Relays on a circuit board steer a target drone and release its parachute, and a loose wire or tool touching them could end a flight. This cover protects them. The board measures 140 × 110 mm; take its centre and top face as datum. Four M3 threaded pillars, 30 mm high, stand at ±64 mm along the long side, at -49 and +24 mm across. A row of plugs centred at +39 mm across must stay free, so that cables can be changed with the cover on. The relays need air, and the board gets engine vibration, condensation and up to 9 g. Crews take the cover off with a small hand tool. Production is 2,000 a year.

The cover carries nothing but itself, so thin folded sheet is enough. I cut it by laser from 1 mm 5052-H32, which bends tightly without cracking and stands damp air, and fold down four walls.

Lid and walls measure 148 × 91 mm outside. That puts three walls just beyond the board's edges. The fourth comes down with its outside at +32 mm, between the pillars at +24 and the plugs at +39. That leaves 7 mm to the plugs' centre line, so the plugs can be pulled with the cover in place.

The lid rests on the pillars, 30 mm above the board. The walls are 27 mm high over the lid and stop 4 mm above the board, which keeps metal away from the tracks and lets warm air and water out. The corners stay open for the same reason, and because they then need no welding.

Four 3.4 mm holes match the pillars, so four M3 screws hold it.

The part in FreeCAD (millimetres):

```python
"""Junction box. Covers the relays and leaves the row of plugs free.
z = 0 is the lid's underside, 30 above the board's top face. The second figure of each corner counts toward -y."""

from math import cos, radians, sin

import FreeCAD as App
import Part
from FreeCAD import Vector

Z = Vector(0, 0, 1)
RIGHT, LEFT = -1, 1
SIDES = (RIGHT, LEFT)
WING_SKIN = 1.0
PILLAR = 30
BOX_POSTS = [(u * 64, v) for u in SIDES for v in (-49, 24)]


def folded(points, thick, flanges):
    """Sheet whose base is an outline with its outside at z = thick. flanges: {side: (outside length, inside radius)}, bent square toward -z."""
    corners = [Vector(u, -v, thick) for u, v in points]
    base = Part.Face(Part.makePolygon(corners + corners[:1])).extrude(Z * -thick)
    bends = []
    for k, (length, r) in flanges.items():
        a, b = corners[k], corners[(k + 1) % len(corners)]
        out = (b - a).cross(Z * -1).normalize()

        def at(u, v):
            return a + out * u - Z * v

        def bend(radius):
            """Quarter circle about the axis of the bend."""
            middle = at(radius * sin(radians(45)), r + thick - radius * cos(radians(45)))
            return Part.Arc(at(0, r + thick - radius), middle, at(radius, r + thick)).toShape()

        section = Part.Wire([
            bend(r + thick),
            Part.makeLine(at(r + thick, r + thick), at(r + thick, length)),
            Part.makeLine(at(r + thick, length), at(r, length)),
            Part.makeLine(at(r, length), at(r, r + thick)),
            bend(r),
            Part.makeLine(at(0, thick), at(0, 0)),
        ])
        bends.append(Part.Face(section).extrude(b - a))
    return base.multiFuse(bends).removeSplitter()


def punched(shape, d, points, depth=8):
    return shape.cut([Part.makeCylinder(d / 2, depth + 3, Vector(x, y, -depth)) for x, y in points])


corners = [(-70, -30), (70, -30), (72, -28), (72, 55), (70, 57), (-70, 57), (-72, 55), (-72, -28)]
box = folded(corners, WING_SKIN, dict.fromkeys((0, 2, 4, 6), (PILLAR - 3, WING_SKIN)))
box = punched(box, 3.4, BOX_POSTS)

result = box
Part.show(result)
```
